We need the end piece that lets a headgate's adjusting tube pivot on its link: 300 a year, permanently joined to the tube.

Put the datum at the pivot pin's centre. The pin's journal is 25 mm in diameter and 17 mm long, between a plate and a 34 mm head. The tube is 52 mm in diameter and its nearest end is 91 mm away. It runs beside the pin, not in line with it: the journal reaches from 1 mm inside the tube's near surface to 16 mm outside it.

The pull is 29 kN along the tube, and the joint rocks about 15° at each use, outdoors. Leave about 1 mm of side play at each face. Up to 230 mm along the tube from the pin is free.

A straight flat bar laid against the tube's side lands on the journal without any bend. S355 bar of 40 × 15 mm leaves 1 mm of play on each side of the 17 mm journal. Saw and drill are enough.

The hole is 25.4 mm, and is masked during powder coating so the pin keeps its fit. Beside it 14.6 mm of width remains: 29,000 / (14.6 × 15) = 132 MPa. The hole's centre is 25 mm from the bar's end.

The bar is 200 mm long, so 84 mm of it lies along the tube. Flat against round leaves a groove on each side for a long seam. With a 4 mm throat the two seams carry about 43 MPa in shear.

The bar's centre is 33.5 mm from the tube's axis. The bending from that offset has to be checked under load.

The part in FreeCAD (millimetres):

```python
"""Rod eye."""

import FreeCAD as App
import Part
from FreeCAD import Vector

PLAY = 0.4
LINK_SLEEVE_D = 25
EYE_W, EYE_T, EYE_LENGTH, EYE_END = 40, 15, 200, 25

rod = Part.makeBox(EYE_T, EYE_W, EYE_LENGTH, Vector(-EYE_T / 2, -EYE_W / 2, -EYE_END))
hole = Part.makeCylinder(
    (LINK_SLEEVE_D + PLAY) / 2, EYE_T + 2, Vector(-EYE_T / 2 - 1, 0, 0), Vector(1, 0, 0)
)

result = rod.cut(hole)
Part.show(result)
```
